Owners lift this cover off the top of a ball-shaped robot by hand to reach a memory card. It also carries the microphone and the antenna.

Measure from the ball's centre: t along a plane that rises 18° to the rear, n square to it. The cover rests on a band whose top edge runs through (t, n) −25.6, 40.9; −12.8, 38.3; −1.6, 33.9; 9, 27.6. Behind that, a separate lower piece takes over at n 28; its edge is 38.4 mm to each side and reaches t 59. The band runs on under that piece, its top edge through 21.4, 20.7 and 33.4, 15.4.

The band has a flange 1.6 mm thick with four notches 7.4 mm wide, at t 6 and 19, their outer faces at 24 mm to each side.

Microphone: 4 × 1.5 mm in a soft boot of 6 × 2.4. Antenna: film, 24 × 6 × 0.3.

A hand may press on top with 100 N. The robot must stay under 100 mm, with the ball's centre at 39. We build 100,000 a year.

It has to open by hand and stand a 100 N push, so I make it a dome of ABS, injection moulded, with a wall of about 2 mm that rests on the band all along its front edge.

Four snap legs, 7 mm wide, hang from the roof into the notches. Each catches 0.5 mm under the flange. The catch's face slopes at 45 degrees, so a pull releases it. Bending a leg of about 12 mm length and 1.9 mm thickness by 0.5 mm strains it by 1.5 × 1.9 × 0.5 / 12² = 1 percent, which ABS stands repeatedly. The legs are pointed to find their notches. Two side cores form the catches.

A round socket holds the microphone's boot under a 1.2 mm hole with a small funnel. A flat rib gives the antenna film a face to stick to.

Three short ribs at the rim centre the lower piece while it is joined on.

The part in build123d (millimetres):

```python
"""Cap. The origin lies on the floor, 39 mm under the ball's centre; z points up and x to the rear.
The visor is the band that the cap rests on, the crest the separate lower piece."""

import math
from functools import cache
from build123d import *

DRAFT = 0.7
WALL = 2
CENTRE_Z = 39
SPLIT_TILT = 18
CENTRE = Vector(0, 0, CENTRE_Z)
SPLIT = Plane(Location(CENTRE, (0, -SPLIT_TILT, 0)))  # the shells leave their moulds and go together along its normal
UPPER_SEAM = [(-52, 67), (-37, 70), (-24, 71.5), (-12, 70.7), (0, 68), (14, 65.3), (27, 64), (40, 64), (64, 65)]
FLANGE_T = 1.6
CREST_EDGE = 28
CAP_ROWS = [(CREST_EDGE, 38.4, 38.4, 59, 1.85), (30, 36.8, 36.9, 58.7, 1.85), (32.5, 34.6, 34.8, 56.6, 1.87), (36, 31, 31.4, 49.5, 1.9), (40.5, 25.2, 25.7, 37.5, 1.95),
            (44, 20, 20, 26.7, 2), (47, 13.5, 13, 16.6, 2), (48.6, 7.6, 7.3, 8.8, 2), (49.2, 3.4, 3.3, 3.8, 2), (49.35, 0.8, 0.8, 0.9, 2)]
CREST_ROOM_ROWS = [(7, 45, 45, 45, 2), (11, 44.2, 44.2, 44.2, 2), (15, 43, 43, 43.6, 1.97), (19, 41.4, 41.4, 44.7, 1.9), (23, 39.4, 39.4, 47.9, 1.85),
                   (26, 37.5, 37.5, 52.6, 1.85), (29, 35.3, 35.3, 57.6, 1.85)]
CREST_GUIDES = [(51, 62, -0.7, 0.7), (29.3, 30.7, -36, -26.5), (29.3, 30.7, 26.5, 36)]
HOOKS_X, HOOK_Y, HOOK_W, HOOK_T, BARB = (6, 19), 24, 7, 1.1, 0.5
HOOK_TAPER = 1.2
MIC_X, MIC_HOLE_D, MIC_SEAT = 19, 1.2, 43.9  # along and over the split plane
BOOT_D = 6
BOOT_H = 2.4
ANTENNA = (24, 6, 0.3)
ANTENNA_AT = (4, 10, 40)  # middle of the film, over the split plane


def block(x0, x1, y0, y1, z0, z1, draft=DRAFT):
    """A box with the given outline at z0, which narrows by its draft toward z1."""
    with BuildPart() as box:
        with BuildSketch(Plane.XY.offset(z0)):
            with Locations(((x0 + x1) / 2, (y0 + y1) / 2)):
                Rectangle(abs(x1 - x0), abs(y1 - y0))
        extrude(amount=z1 - z0, taper=draft)
    return box.part


def post(at, d, root, tip, on=Plane.XY, draft=DRAFT):
    """A drafted round boss or core pin, d across at its tip."""
    length = abs(tip - root)
    foot = Plane(on.from_local_coords((*at[:2], root)), x_dir=on.x_dir, z_dir=on.z_dir * math.copysign(1, tip - root))
    return Solid.make_cone(d / 2 + length * math.tan(math.radians(draft)), d / 2, length, foot) if draft else Solid.make_cylinder(d / 2, length, foot)


def hole(at, d, start, end, on=Plane.XY):
    return post(at, d, start, end, on, draft=0)


@cache
def under(seam, lift=0.0):
    """All that lies under a seam."""
    with BuildPart() as side:
        with BuildSketch(Plane.XZ):
            with BuildLine():
                line = Spline([(x, z + lift) for x, z in seam])
                Polyline(line @ 1, (seam[-1][0], -60), (seam[0][0], -60), line @ 0)
            make_face()
        extrude(amount=70, both=True)
    return side.part


def under_upper(lift=0.0):
    return under(tuple(UPPER_SEAM), lift)


def oval(z, x0, x1, y0, y1, fullness=(2, 2), widest=None, count=32):
    """A closed outline at height z, widest at x = widest. Fullness, front and rear: 2 is an ellipse, 4 nearly square."""
    xm, ym, points = (x0 + x1) / 2 if widest is None else widest, (y0 + y1) / 2, []
    for k in range(count):
        c, s = math.cos(k * math.tau / count), math.sin(k * math.tau / count)
        n = fullness[c > 0]
        r = (abs(c) ** n + abs(s) ** n) ** (-1 / n)
        points.append(Vector(xm + r * c * (x1 - xm if c > 0 else xm - x0), ym + r * s * (y1 - ym), z))
    return Wire([Edge.make_spline(points, periodic=True, parameters=list(range(count + 1)))])


def even(rows, count):
    """Rows at even steps, on curves that pass through the given ones without overshooting them."""
    steps = [math.hypot(b[0] - a[0], max(abs(v - u) for u, v in zip(a[1:], b[1:]))) for a, b in zip(rows, rows[1:])]
    rates = [[(v - u) / h for u, v in zip(a, b)] for a, b, h in zip(rows, rows[1:], steps)]
    slopes = [rates[0], *([2 * p * q / (p + q) if p * q > 0 else 0 for p, q in zip(a, b)] for a, b in zip(rates, rates[1:])), rates[-1]]
    out = []
    for i in range(count):
        s, k = i * sum(steps) / (count - 1), 0
        while k < len(steps) - 1 and s > steps[k]:
            s, k = s - steps[k], k + 1
        t, h = s / steps[k], steps[k]
        out.append([(1 + 2 * t) * (1 - t) ** 2 * a + t * (1 - t) ** 2 * h * p + t * t * (3 - 2 * t) * b + t * t * (t - 1) * h * q
                    for a, b, p, q in zip(rows[k], rows[k + 1], slopes[k], slopes[k + 1])])
    return out


def head(rows, size=1.0):
    """A smooth body through rows of the cap or crest, scaled about the ball's centre."""
    return Solid.make_loft([SPLIT * oval(z * size, -front * size, rear * size, -half * size, half * size, (2, n), 0) for z, front, half, rear, n in even(rows, 14)])


def seam_height(x):
    """How far the upper seam lies over the split plane, at x along it."""
    seam = Edge.make_spline([SPLIT.to_local_coords(Vector(u, 0, z)) for u, z in UPPER_SEAM])
    return (seam & Plane.YZ.offset(x)).Z


def seam_band(y, depth):
    """An upright outline that follows the upper seam."""
    top, bottom = (Edge.make_spline([Vector(x, y, z - drop) for x, z in UPPER_SEAM]) for drop in (0, depth))
    return Wire([top, Edge.make_line(top @ 1, bottom @ 1), bottom, Edge.make_line(bottom @ 0, top @ 0)])


def cap_hooks():
    """Four pointed snap legs catch in the notches of the visor's hatch."""
    half, legs = HOOK_W / 2, []
    grooves = [Solid.make_loft([seam_band(side * (HOOK_Y + out), FLANGE_T + 0.05 + out) for out in (-0.1, 2)], ruled=True) for side in (-1, 1)]
    with BuildPart() as hooks:
        for x in HOOKS_X:
            tip = seam_height(x + half) - FLANGE_T - 2.9
            with BuildSketch(Plane(SPLIT.from_local_coords((x, 0, 0)), x_dir=SPLIT.x_dir, z_dir=-SPLIT.y_dir)):
                edge = [(half - HOOK_TAPER, tip - 0.2), (half, tip + 2.4), (half + 0.3, 47)]
                Polygon(*edge, *[(-u, v) for u, v in edge[::-1]], align=None)
            blade = extrude(amount=40, both=True, mode=Mode.PRIVATE)
            for side in (-1, 1):
                with BuildSketch(Plane(SPLIT.from_local_coords((x, 0, 0)), x_dir=(0, side, 0), z_dir=SPLIT.x_dir * side)):
                    Polygon((HOOK_Y - HOOK_T, tip), (HOOK_Y - 0.5, tip), (HOOK_Y + BARB, tip + 2), (HOOK_Y + BARB + 0.22, 46), (HOOK_Y - HOOK_T - 0.25, 46), align=None)
                legs.append(extrude(amount=HOOK_W, both=True, mode=Mode.PRIVATE) & blade)
        add(legs)
        add(grooves, mode=Mode.SUBTRACT)
    return hooks.part


@cache
def cap_body(depth=0.0):
    return head(CAP_ROWS, 1 - depth / 52)


x, y, z = ANTENNA_AT
with BuildPart() as inside:
    add(cap_hooks())
    add(post((MIC_X, 0), BOOT_D + 2.2, 50, MIC_SEAT - BOOT_H, SPLIT))
    add(SPLIT * block(x - ANTENNA[0] / 2 - 1, x + ANTENNA[0] / 2 + 1, y + ANTENNA[2] / 2 - 0.06, y + 1.45, 49, z - ANTENNA[1] / 2 - 0.5, 0.6))
with BuildPart() as guides:  # they centre the crest while its solvent cement sets
    add([SPLIT * block(*rib, CREST_EDGE + 9, CREST_EDGE - 1.2, 0.6) for rib in CREST_GUIDES])
    add(cap_body(WALL / 2) + head(CREST_ROOM_ROWS), mode=Mode.INTERSECT)
    add(SPLIT * block(0, 70, -50, 50, CREST_EDGE, CREST_EDGE - 2, 0) - head(CREST_ROOM_ROWS).translate(SPLIT.z_dir * 0.2), mode=Mode.SUBTRACT)
with BuildPart() as room:
    add(cap_body(WALL))
    add(inside.part, mode=Mode.SUBTRACT)
with BuildPart() as cap:
    add(cap_body())
    add(under_upper(), mode=Mode.SUBTRACT)
    add(room.part, mode=Mode.SUBTRACT)
    add(inside.part & SPLIT * block(-40, 60, -40, 40, 0, 34, 0))
    add(guides.part)
    add([hole((MIC_X, 0), BOOT_D, 30, MIC_SEAT, SPLIT), hole((MIC_X, 0), MIC_HOLE_D, 30, 55, SPLIT)], mode=Mode.SUBTRACT)
    add(post((MIC_X, 0), MIC_HOLE_D + 0.4, MIC_SEAT, MIC_SEAT + 1.4, SPLIT, 23), mode=Mode.SUBTRACT)  # funnel to the microphone

result = cap.part
```
